- Pivot for a code reader that is tilted by hand on a pole, and the way for its cable into the pole.
- Distances run outward from the pole's axis, along the pivot, in mm.
- Pole wall: 29.5 to 32.5, with a 22.5 hole.
- Clamp body: 32.5 to 42, with a reamed 25 hole.
- Swinging arm: 42 to 46, with a 22.5 hole.
- The cable is 4.5 thick. Its 15 mm round plug must pass through.
- The arm turns through 95 degrees when its lock screws are eased, and then hangs on the pivot with 20 N.
- Needed: 600 a year.

The three holes already form a pocket, so the sleeve needs no fastening. Its middle, 24.9 mm in diameter and 9 mm long, fills the clamp body's hole. It is too large for the holes in pole and arm, which shut it in with 0.25 mm of play at each end.

A 22 mm spigot, 4.5 mm long, stands out at both ends. One carries the arm. The other lines the pole's hole and reaches past the wall at the bottom, where the cable turns down, so the cable does not rub on a cut metal edge there. Both ends are alike, so it cannot go in backwards.

The 16 mm bore passes the 15 mm plug, and its mouths are chamfered. I turn it from acetal, which slides dry on aluminium. 20 N on 22 x 4 mm is only 0.2 MPa.

The model, in build123d:

```python
"""Tilt sleeve. z runs outward along the pivot; z = 0 is the outer shoulder of its middle, 41.75 mm from the pole's axis."""

from build123d import *

LEAD_IN = 0.5
SADDLE_BACK = 42
SLEEVE_D, SLEEVE_BORE, SLEEVE_SEAT, SLEEVE_END, SLEEVE_PLAY = 22, 16, 25, 4.5, 0.25
POLE_D = 65


def turned(profile):
    """A piece of revolution about z, from its (diameter, z) corners."""
    with BuildPart() as piece:
        with BuildSketch(Plane.XZ):
            Polygon(*[(d / 2, z) for d, z in profile], align=None)
        revolve(axis=Axis.Z)
    return piece.part


SLEEVE_BODY = SADDLE_BACK - POLE_D / 2 - 2 * SLEEVE_PLAY
SLEEVE_SPIGOT = [(SLEEVE_D - 2 * LEAD_IN, SLEEVE_END), (SLEEVE_D, SLEEVE_END - LEAD_IN), (SLEEVE_D, 0), (SLEEVE_SEAT - 0.1, 0)]
SLEEVE_MOUTH = [(SLEEVE_BORE + 2, SLEEVE_END), (SLEEVE_BORE, SLEEVE_END - 1)]


def other_end(profile):
    return [(d, -SLEEVE_BODY - z) for d, z in profile]


half = SLEEVE_MOUTH[::-1] + SLEEVE_SPIGOT

result = turned(half + other_end(half)[::-1])
```
